- Small bracket inside a cryopump's radiation shield. Four of them hold the inlet louver and take its heat to the shield.
- The shield's wall is 1.2 mm copper, 93.8 mm inside radius from the pump's axis. Its outside faces a warm shell and must stay smooth.
- The louver's foot comes up from below, 9 mm wide, with its screw on a radius of 85 mm. An indium washer 8 mm across lies between foot and bracket.
- The screw is M3 × 8. Spring washer, foot and indium use up 2.2 mm of it.
- The louver is taken out to reach the panels above it; the bracket stays.
- Load: a quarter of a louver of about 0.3 kg, under 1 N, plus the screw's clamping force. Heat: 3.2 W.
- High vacuum at about 80 K, with regular warming to 70 °C. No pocket may trap gas.
- Quantity: 1,600 a year.

The weight is trivial; heat and a sound thread in soft metal set the sizes. OFHC copper carries 3.2 W over the 8.8 mm from screw to wall through 10 × 6 mm for about 1 K.

The outline is laser-cut from 6 mm plate and stays flat. The part is nickel-plated.

- **Thickness:** 6 mm takes the 5.8 mm of screw that is left, nearly two diameters of thread in soft copper, and the tip does not stick out.
- **Hole:** tapped M3 right through, so no gas is trapped behind the screw.
- **Inner end:** 4 mm beyond the hole's centre, which backs the full 8 mm indium washer. The 10 mm width covers it too.
- **Outer end:** an arc of 93.76 mm radius. It follows the shield's wall with a 0.04 mm gap, which silver braze fills over the whole 10 × 6 mm face. That joint needs no hole in the shield, and heat crosses all of it.

The part in FreeCAD (millimetres):

```python
"""Shield lug. Origin: the screw hole's centre on the lower face, 85 mm from the pump's axis; X points outward to the shield's wall, Z up."""

import math
import FreeCAD as App
import Part
from FreeCAD import Vector

BRAZE_PLAY = 0.08
M3 = (3, 0.5)
SHIELD_D = 190
SHIELD_T = 1.2
SHIELD_R = SHIELD_D / 2 - SHIELD_T
FOOT_HOLE = (84.5, 9)
LUG_W = 10
LUG_T = 6
LUG_NOSE = 4
LUG_R = math.hypot(*FOOT_HOLE)

r = SHIELD_R - BRAZE_PLAY / 2
y = LUG_W / 2
x = math.sqrt(r**2 - y**2) - LUG_R

a = Vector(x, y, 0)
b = Vector(-LUG_NOSE, y, 0)
c = Vector(-LUG_NOSE, -y, 0)
d = Vector(x, -y, 0)
sides = Part.makePolygon([a, b, c, d])
arc = Part.Arc(d, Vector(r - LUG_R, 0, 0), a).toShape()
profile = Part.Face(Part.Wire(sides.Edges + [arc]))

lug = profile.extrude(Vector(0, 0, LUG_T))
result = lug.cut(Part.makeCylinder(M3[0] / 2, LUG_T))
Part.show(result)
```
